- Job: lead one 5 mm cable down the moving lift of a laboratory robot, in plain view, without letting it touch anything.
- Upper seat: a bore of 16.2 mm, 10 mm deep, open downwards. Lower seat: the same bore, 3 mm deep, open upwards. Their floors are 327 mm apart, and a 14 mm opening goes on through each.
- Both seats belong to the lift. Between them the part slides through fixed plates with holes of 17 mm or more, over a stroke of 154 mm, and must not rub.
- The cable is threaded with its plug on; the plug is 10 x 5 mm in section.
- It carries no load but the cable's weight, and is wiped down now and then.
- 80 a year are needed.

The seats hold it at both ends, so a plain length of tube is enough, captive between their floors with no fastening of its own. It is sawn to 327 mm, on the short side, so that it never holds the seats apart.

The outside is 16 mm: 0.1 mm of play all round in the seats, and at least 0.5 mm in the plates that it slides through. The plug measures 11.2 mm across its corners. With a 1 mm wall the bore is 14 mm, the same as the openings beyond, so neither plug nor cable meets a step. A 2 mm wall would leave a bore of 12 mm and an edge at each end for the plug to catch on.

6063 is a common alloy for drawn and extruded tube. Anodising gives a surface that can be wiped.

The part in CadQuery (millimetres):

```python
"""Cable tube."""

import cadquery as cq

TUBE_D = 16
TUBE_WALL = 1
TUBE_Z = (343, 670)

result = (
    cq.Workplane("XY", origin=(0, 0, TUBE_Z[0]))
    .circle(TUBE_D / 2)
    .circle(TUBE_D / 2 - TUBE_WALL)
    .extrude(TUBE_Z[1] - TUBE_Z[0])
)
```
